Please design the fixed port plate of a rotary selector, which joins one of twelve lines to a common line. Datum is the selector's axis and the rim of its housing. The housing is 68 mm outside and 49 mm in the bore, with four M4 threads on a 58 mm circle, midway between the axes of its quadrants; port one lies on an axis. A soft seal turns against your plate 2 mm below the rim, pressed on by a spring with 645 N over about 820 mm². Its groove runs from the centre to 19 mm radius and stops every 30°. The lines arrive from outside on 1/4-28 flat-bottom fittings, 9 mm across, which need 7 mm of thread and 9.5 mm of depth. They carry DMF, piperidine and resin beads at up to 1.7 bar, so every way must be 2.4 mm. This face is the only seal. We need 600 a year.

The face has to stay flat and smooth under a sliding seal, in solvent, for years. I turn the plate from 316, drill and tap the ports on the mill, and grind the face last.

Twelve ports at 19 mm radius stand 9.8 mm apart, so the 9 mm fittings just clear each other and 3.5 mm of steel stays between the threads. The thirteenth port is in the centre. The plate is 14 mm thick in all. With ports 9.5 mm deep, 4.5 mm remains behind the sealing face, pierced only by the 2.4 mm ways.

A 2 mm spigot, 48.9 mm across, centres the plate in the housing and brings the face to its depth. The 12 mm flange lies on the rim, which sets the spring's compression without adjustment. Four 4.5 mm holes take M4 screws, about 160 N each from the spring. Their heads sit 2 mm outside the ring of fittings.

The model, in build123d:

```python
"""Selector stator. The origin is on the selector's axis at the foot of the housing, 53.5 below its rim; the lines arrive from +z."""

import math
from build123d import *

UP = (0, 0, 1)
DOWN = (0, 0, -1)
RIGHT = (1, 0, 0)
UNDER = (Align.CENTER, Align.CENTER, Align.MAX)


def at(x, y, z, axis=UP, turn=0):
    """A place whose z points along axis; on an upright face its y points up."""
    across = RIGHT if axis in (UP, DOWN) else Vector(UP).cross(Vector(axis))
    return Location(Plane((x, y, z), across, axis)) * Rot(0, 0, turn)


def polar(r, angle):
    return r * math.cos(math.radians(angle)), r * math.sin(math.radians(angle))


def circle_of(r, angles, z, axis=UP):
    return [at(*polar(r, angle), z, axis) for angle in angles]


def sunk(places, depth):
    return [place * Pos(0, 0, -depth) for place in places]


CLEAR = {2: 2.4, 3: 3.4, 4: 4.5, 5: 5.5}
PORT_D = 6.35
PORT_CORE = 5.5
PORT_THREAD = 7
PORT_DEPTH = 9.5
SLURRY_BORE = 2.4
SELECTOR_R = 34
SELECTOR_BORE = 24.5
SELECTOR_PORTS = 12
PORT_CIRCLE = 19
THRUST_Z = 9.5
THRUST_H = 9
SPRING_FITTED = 22
CARRIER_Z = THRUST_Z + THRUST_H + SPRING_FITTED
CARRIER_T = 6
SEAL_T = 5
STATOR_T = 12
STATOR_SPIGOT = 2
SEAL_Z = CARRIER_Z + CARRIER_T
HOUSING_H = SEAL_Z + SEAL_T + STATOR_SPIGOT
STATOR_TOP = HOUSING_H + STATOR_T
SELECTOR_WAY = SLURRY_BORE
STATOR_SCREWS = circle_of(29, range(45, 360, 90), STATOR_TOP)
STATOR_PORTS = circle_of(PORT_CIRCLE, range(0, 360, 360 // SELECTOR_PORTS), STATOR_TOP) + [at(0, 0, STATOR_TOP)]


def holes(places, d, depth, lead=0):
    """Holes from each place along its -z, starting lead above it."""
    with Locations(*sunk(places, -lead)):
        Cylinder(d / 2, depth + lead, align=UNDER, mode=Mode.SUBTRACT)


def ports(places):
    holes(places, PORT_D, PORT_THREAD)
    holes(places, PORT_CORE, PORT_DEPTH)


def outline(corners):
    """A face from corners (u, v), or (u, v, radius) where they are rounded."""
    with BuildSketch() as sketch:
        Polygon(*[corner[:2] for corner in corners], align=None)
        for corner in corners:
            if len(corner) == 3 and corner[2] > 0:
                fillet(sketch.vertices().sort_by_distance((*corner[:2], 0))[0], corner[2])
    face = sketch.sketch.face()
    return face if face.normal_at().Z > 0 else -face


def revolved(corners, mode=Mode.ADD):
    """Revolves a half section (r, z) about z."""
    revolve(Plane.XZ * outline(corners), Axis.Z, mode=mode)


face, spigot = HOUSING_H - STATOR_SPIGOT, SELECTOR_BORE - 0.04
with BuildPart() as stator:
    revolved([(0, face), (spigot - 0.5, face), (spigot, face + 0.5), (spigot, HOUSING_H), (SELECTOR_R, HOUSING_H), (SELECTOR_R, STATOR_TOP - 0.5), (SELECTOR_R - 0.5, STATOR_TOP), (0, STATOR_TOP)])
    ports(STATOR_PORTS)
    holes(STATOR_PORTS, SELECTOR_WAY, STATOR_TOP - face)
    holes(STATOR_SCREWS, CLEAR[4], STATOR_T)

result = stator.part
```
